We need a gear wheel that takes drive from a motor pinion and passes it to a steel pinion on its own axis, 100,000 of them a year. Take heights from the steel pinion's lower end.

The steel pinion has ten teeth of module 0.3, 3.84 mm over the tips and 2.49 at the root. Round it, centred at 0.6 up, runs a groove 0.4 wide and 3.0 across at its floor. Its teeth must stay free above 1.65. The motor pinion has 9 teeth, module 0.3, 20 degrees, profile shift +0.4; its axis is 8.4 mm away, give or take 0.06, and it spans -0.45 to 1.45. A fixed floor lies at -0.35, with a boss 3.6 mm across that rises to -0.05 round the axis, and on one side a wall stands at 7.45 mm radius.

The motor pinion drives with 3.7 mN m at stall, both ways, and the wheel turns at up to 2,680 rpm in grease. The two gears must never slip or slide on each other.

The load is light: 3.7 mN m at 1.35 mm radius is 2.7 N on a tooth. The shift and the backlash leave the wheel's teeth slim, 0.48 mm thick at the root and 0.68 high. With a 1.2 mm face and the load at the tip, that bends them to about 6 x 2.7 x 0.68 / (1.2 x 0.48²) = 40 MPa. Acetal yields at about 65 MPa, so it bears a stall by a factor of 1.6, and it runs quietly against a fast pinion.

I mould the wheel directly over the steel pinion. The plastic fills the gaps between the steel teeth and carries the torque, and a ring of it in the groove stops sliding. There is no press fit to creep loose.

The centre distance asks for 47 teeth, with a shift of -0.4 to suit the pinion. That makes the wheel 14.46 mm across and leaves 0.22 mm to the wall. The teeth are thinned by 0.08 mm; centres 0.06 too close use up 0.044 of it. The disc is flat and of one thickness, so it shrinks evenly.

The part in FreeCAD (millimetres):

```python
"""First wheel."""

import FreeCAD as App
import Part
from FreeCAD import Vector
from math import acos, cos, pi, radians, sin, tan

FIRST_WHEEL = (0.3, 47, -0.4)
FIRST_PINION = (0.3, 10, 0.4)
PRESSURE_ANGLE = 20
MOULDED_BACKLASH = 0.08
FIRST_FACE = 1.2
FIRST_H = 3.7
FIRST_GROOVE_D = 3.0
FIRST_GROOVE_W = 0.4


def tip_d(gear):
    module, count, shift = gear
    return module * (count + 2 + 2 * shift)


def teeth(gear, backlash=0.0):
    """The outline of an involute gear, with a tooth on +x."""
    module, count, shift = gear
    alpha = radians(PRESSURE_ANGLE)
    pitch_r, tip_r = module * count / 2, tip_d(gear) / 2
    base_r, root_r = pitch_r * cos(alpha), tip_r - 2.25 * module
    thickness = module * (pi / 2 + 2 * shift * tan(alpha)) - backlash

    def flank(r, side):
        # below the base circle the flank is radial
        roll = acos(min(base_r / r, 1))
        angle = thickness / (2 * pitch_r) + tan(alpha) - alpha - tan(roll) + roll
        return Vector(r * cos(angle), side * r * sin(angle), 0)

    start_r = max(base_r, root_r - 0.1 * module)
    radii = [start_r + (tip_r - start_r) * k / 4 for k in range(5)]
    rising, falling = Part.BSplineCurve(), Part.BSplineCurve()
    rising.interpolate([flank(r, -1) for r in radii])
    falling.interpolate([flank(r, 1) for r in reversed(radii)])

    pitch = 360 / count
    next_root = App.Rotation(Vector(0, 0, 1), pitch).multVec(flank(root_r, -1))
    mid_root = Vector(root_r * cos(pi / count), root_r * sin(pi / count), 0)
    tooth = [
        Part.LineSegment(flank(root_r, -1), flank(start_r, -1)).toShape(),
        rising.toShape(),
        Part.Arc(flank(tip_r, -1), Vector(tip_r, 0, 0), flank(tip_r, 1)).toShape(),
        falling.toShape(),
        Part.LineSegment(flank(start_r, 1), flank(root_r, 1)).toShape(),
        Part.Arc(flank(root_r, 1), mid_root, next_root).toShape(),
    ]
    outline = []
    for k in range(count):
        outline += [edge.rotated(Vector(0, 0, 0), Vector(0, 0, 1), k * pitch) for edge in tooth]
    return Part.Face(Part.Wire(outline))


def make_first_pinion():
    pinion = teeth(FIRST_PINION).extrude(Vector(0, 0, FIRST_H))
    # the wheel's plastic fills this groove, and can't slide
    base = Vector(0, 0, FIRST_FACE / 2 - FIRST_GROOVE_W / 2)
    groove = Part.makeCylinder(tip_d(FIRST_PINION), FIRST_GROOVE_W, base)
    groove = groove.cut(Part.makeCylinder(FIRST_GROOVE_D / 2, FIRST_GROOVE_W, base))
    return pinion.cut(groove)


wheel = teeth(FIRST_WHEEL, MOULDED_BACKLASH).extrude(Vector(0, 0, FIRST_FACE))
wheel = wheel.cut(make_first_pinion())  # it is moulded over the pinion, whose teeth key it

result = wheel
Part.show(result)
```
